- Draws a thruster's side tube against the main hull of a submersible, squeezing an O-ring at each end of a spacer, and lets wires cross. Two bolts, 30 mm apart, hold each tube.
- Stack from the nut's seat outward: hull wall 4.6 mm, spacer 10.4 mm, tube wall 3 mm. All holes are 14.5 mm.
- Hull end: M14 x 1 locking nut, 8 mm high, the only piece that can be turned.
- Tube end: an oblong seat, 22.2 x 17.7 mm with 6.6 mm corners. Its floor is 22.5 mm from the tube's axis; a motor of 20 mm radius runs past it.
- Five wires, up to 1.4 mm each, must pass through.
- Thrust adds about 51 N of pull per bolt.
- Aluminium neighbours, salt water outside the seals; 1,200 a year.

Only the nut can be reached with a spanner, so the bolt must hold itself still. Its head is milled to 22 x 17.5 mm and drops into the oblong seat with 0.1 mm of play. Nothing then rubs on the O-rings during tightening.

The head is 2.2 mm thick. Its inner face lies 20.3 mm from the tube's axis, just 0.3 mm clear of the motor.

An 8.5 mm bore passes the wires. The weakest ring, at the 12.5 mm thread undercut, still has 66 mm² of metal, so 51 N adds less than 1 MPa to the tightening stress.

The shank is 14.4 mm and locates hull, spacer and tube in their 14.5 mm holes. The thread runs 1 mm past the nut. I turn it from 6061-T6, like its neighbours, and hard-anodise it.

The part in OpenSCAD (millimetres):

```openscad
/* Neck bolt. Hollow, for the leads. Its head is keyed inside the side tube, so that the locking nut in the hull alone draws up both seals, and nothing turns on them.
z = 0 is the hull's outer face under the spacer, 4.6 mm outward from the nut's seat; +z points to the side tube. */

$fn = 96;
eps = 0.01;

PORT_THREAD = 14;
PORT_Z = 49.1;
NECK_PILOT = 14.5;
PORT_SHANK = 13.6;
BOLT_SEAT = 22.5;
BOLT_HEAD = [22, 17.5];
BOLT_HEAD_R = 6.5;
BOLT_HEAD_T = 2.2;
BOLT_BLANK_D = 24;
THRUSTER_Y = 85;

// Corners of a groove, as (r, z)
function groove(outer, root, start, width) = [
    [outer / 2, start],
    [root / 2, start],
    [root / 2, start + width],
    [outer / 2, start + width]
];

NECK_BORE = 8.5;
BOLT_GRIP = THRUSTER_Y - BOLT_SEAT - PORT_Z;
BOLT_TOP = BOLT_GRIP + BOLT_HEAD_T;
PILOT_R = (NECK_PILOT - 0.1) / 2;
THREAD_GROOVE = groove(PORT_THREAD, 12.5, -4.3, 1.5);

NECK_BOLT = [
    [PORT_THREAD / 2 - 0.6, -PORT_SHANK],
    [PORT_THREAD / 2, -PORT_SHANK + 0.6],
    THREAD_GROOVE[0],
    THREAD_GROOVE[1],
    THREAD_GROOVE[2],
    [PILOT_R - 0.2, -2.8],
    [PILOT_R, -2.8 + 0.2],
    [PILOT_R, BOLT_GRIP],
    [BOLT_BLANK_D / 2, BOLT_GRIP],
    [BOLT_BLANK_D / 2, BOLT_TOP - 0.3],
    [BOLT_BLANK_D / 2 - 0.3, BOLT_TOP],
    [NECK_BORE / 2 + 0.6, BOLT_TOP],
    [NECK_BORE / 2, BOLT_TOP - 0.6],
    [NECK_BORE / 2, -PORT_SHANK + 0.6],
    [NECK_BORE / 2 + 0.6, -PORT_SHANK]
];

module bolt_head() {
    offset(r = BOLT_HEAD_R)
        square([BOLT_HEAD[0] - 2 * BOLT_HEAD_R, BOLT_HEAD[1] - 2 * BOLT_HEAD_R], center = true);
}

module bolt() {
    intersection() {
        rotate_extrude()
            polygon(NECK_BOLT);
        linear_extrude(height = 2 * (BOLT_TOP + eps), center = true)
            bolt_head();
    }
}

bolt();
```
